This spring holds a divider's two legs on their pivot, pushes the points apart and carries the finger grip. The legs are 2.8 mm thick. Each has a notch with a 0.55 mm floor radius, centred 1.5 mm from the pivot toward the grip and 6.4 mm either side of the centreline when closed; its walls stand at 60° and 105° to the direction of the grip. As each leg swings out 31°, the notch centres close from 12.8 to 9.4 mm apart. The pinch should be about 90 N closed and 35 N open. Leg ends reach 10 mm past the pivot closed and 12.3 mm wide open; closed, their outer edges lie 7.5 mm off centre. A pivot flange of 3.8 mm radius sits against the leg faces. The grip has a 4.2 mm shoulder and a 2.3 x 1.6 mm spigot, long side in the plane of the legs. The whole tool may be 20 mm thick. Make 20,000 a year for 25,000 settings each.

A C of 0.8 mm spring steel strip, pierced and blanked flat, curled, then hardened to 47 HRC, can do all three jobs.

Bending is worst at the crown: 90 N at 16.5 mm is 1,485 N mm. So the strip is 14 mm wide there, giving 1,000 MPa, or 1,130 beside the hole, and tapers to 6 mm at the notches. The crown has a 4.1 mm flat for the grip's shoulder. Its hole is oblong, 2.4 x 1.7 mm, so the grip can't turn and there is no corner to crack from.

In the closed divider the ends curl in at 65°, just inside the notch's 60° wall. Their tightest inside radius is 3.2 mm, four thicknesses. Each end has a 2.85 mm slot whose floor rests both edges in the notch radius, and 1.5 mm ears that straddle the leg and stop it sliding off sideways. They clear the pivot flange by about 0.8 mm.

The model shows the spring free, as it is curled and hardened. Curled only to the shape in which it sits in the closed divider, it would pinch with 0 N instead of 90 N. So each of the two large arcs is curled 12.5° further, through 122.5° instead of 110°, with the same length of strip, which drops its middle radius from 8.3 to 7.45 mm. Each end then lies about 2.6 mm nearer the centreline, and spreading it back to the notch takes the 90 N.

The model, in FreeCAD:

```python
"""Bow spring, free, as it is curled and hardened; fitting it spreads its ends.
The pivot is the origin, and the crown is toward +x, where it sits in the closed divider."""

import FreeCAD as App
import Part
from FreeCAD import Vector
from math import cos, radians, sin, sqrt

LEG_T = 2.8
NOTCH_X, NOTCH_Y, NOTCH_R = 1.5, 6.4, 0.55
BOW_T, BOW_R, CURL_R, FLANK_L, FLANK_ANGLE = 0.8, 8.3, 3.6, 3.3, 20  # as it sits in the closed divider
END_L, END_ANGLE = 0.5, 65  # straight, from the curl to the notch's centre
EAR_L, SLOT_W = 1.5, LEG_T + 0.05  # the ears beside each slot straddle the leg
BOW_W, BOW_END_W = 14, 6  # widest at the crown, where it is bent most
BOW_HOLE_L, BOW_HOLE_W = 2.4, 1.7  # oblong along the strip: it keys the stem and leaves no corner to crack from
BOW_FREE = 12.5  # degrees that each large arc is curled further than it sits: it pinches with 90 N shut
SLOT_FLOOR = sqrt(NOTCH_R**2 - BOW_T**2 / 4)  # past the notch's centre: both edges of the slot's floor bear in the notch
FLANK, END = radians(FLANK_ANGLE), radians(END_ANGLE)
CROWN_X = NOTCH_X + END_L * cos(END) + CURL_R * (sin(END) - sin(FLANK)) + FLANK_L * cos(FLANK) + BOW_R * (1 + sin(FLANK)) + BOW_T / 2
CROWN_Y = NOTCH_Y + END_L * sin(END) + CURL_R * (cos(FLANK) - cos(END)) + FLANK_L * sin(FLANK) - BOW_R * cos(FLANK)  # where the flat ends

# The free shape: the same crown and length of strip, with the large arcs curled further
FREE_R = BOW_R * (90 + FLANK_ANGLE) / (90 + FLANK_ANGLE + BOW_FREE)
FREE_FLANK_ANGLE, FREE_END_ANGLE = FLANK_ANGLE + BOW_FREE, END_ANGLE + BOW_FREE
FREE_FLANK, FREE_END = radians(FREE_FLANK_ANGLE), radians(FREE_END_ANGLE)
# the place on the strip that comes to the notch's centre when the spring is fitted
FREE_X = CROWN_X - BOW_T / 2 - FREE_R * (1 + sin(FREE_FLANK)) - FLANK_L * cos(FREE_FLANK) - CURL_R * (sin(FREE_END) - sin(FREE_FLANK)) - END_L * cos(FREE_END)
FREE_Y = CROWN_Y + FREE_R * cos(FREE_FLANK) - FLANK_L * sin(FREE_FLANK) - CURL_R * (cos(FREE_FLANK) - cos(FREE_END)) - END_L * sin(FREE_END)


def bend(radius, start, end):
    """The step from end to end of an arc that turns from one heading to another, in degrees."""
    a, b = radians(start), radians(end)
    return Vector(radius * (sin(b) - sin(a)), radius * (cos(a) - cos(b)), 0)


def polar(length, angle):
    """The step along a straight with the given heading, in degrees."""
    return Vector(length * cos(radians(angle)), length * sin(radians(angle)), 0)


def bow_width(x):
    return BOW_END_W + (BOW_W - BOW_END_W) * (x - FREE_X) / (CROWN_X - FREE_X)


# half of the strip, from the middle of the crown to the tip of the ears on the +y side
tip_l = END_L + SLOT_FLOOR + EAR_L


def strip_side(offset):
    """One face of the half strip in profile, offset outward from the strip's middle."""
    flank, end = 180 + FREE_FLANK_ANGLE, 180 + FREE_END_ANGLE
    large_r, curl_r = FREE_R + offset, CURL_R + offset
    p0 = Vector(CROWN_X - BOW_T / 2 + offset, 0, 0)
    p1 = Vector(p0.x, CROWN_Y, 0)
    p2 = p1 + bend(large_r, 90, flank)
    p3 = p2 + polar(FLANK_L, flank)
    p4 = p3 + bend(curl_r, flank, end)
    p5 = p4 + polar(tip_l, end)
    return [
        Part.LineSegment(p0, p1),
        Part.Arc(p1, p1 + bend(large_r, 90, (90 + flank) / 2), p2),
        Part.LineSegment(p2, p3),
        Part.Arc(p3, p3 + bend(curl_r, flank, (flank + end) / 2), p4),
        Part.LineSegment(p4, p5),
    ]


# out along the outer face, back along the inner one
outer, inner = strip_side(BOW_T / 2), strip_side(-BOW_T / 2)
tip = Part.LineSegment(outer[-1].EndPoint, inner[-1].EndPoint)
middle = Part.LineSegment(inner[0].StartPoint, outer[0].StartPoint)
profile = Part.Wire([curve.toShape() for curve in outer + [tip] + inner[::-1] + [middle]])
# wider than the spring: the taper trims it
bow = Part.Face(profile).translated(Vector(0, 0, -BOW_W)).extrude(Vector(0, 0, 2 * BOW_W))

slot = Part.makeBox(2 * EAR_L, 2 * BOW_T, SLOT_W, Vector(SLOT_FLOOR, -BOW_T, -SLOT_W / 2))
slot.Placement = App.Placement(Vector(FREE_X, FREE_Y, 0), App.Rotation(Vector(0, 0, 1), 180 + FREE_END_ANGLE))
bow = bow.cut(slot)
bow = bow.fuse(bow.mirror(Vector(0, 0, 0), Vector(0, 1, 0))).removeSplitter()

r = BOW_HOLE_W / 2
c = BOW_HOLE_L / 2 - r
hole = Part.Wire([
    Part.Arc(Vector(0, c, -r), Vector(0, c + r, 0), Vector(0, c, r)).toShape(),
    Part.LineSegment(Vector(0, c, r), Vector(0, -c, r)).toShape(),
    Part.Arc(Vector(0, -c, r), Vector(0, -c - r, 0), Vector(0, -c, -r)).toShape(),
    Part.LineSegment(Vector(0, -c, -r), Vector(0, c, -r)).toShape(),
])
bow = bow.cut(Part.Face(hole).extrude(Vector(2 * CROWN_X, 0, 0)))

side = [(x, bow_width(x) / 2) for x in (0, 2 * CROWN_X)]
points = [Vector(x, -2 * BOW_R, z) for x, z in [(x, -z) for x, z in side] + side[::-1]]
taper = Part.Face(Part.makePolygon(points + points[:1])).extrude(Vector(0, 4 * BOW_R, 0))

result = bow.common(taper).removeSplitter()
Part.show(result)
```
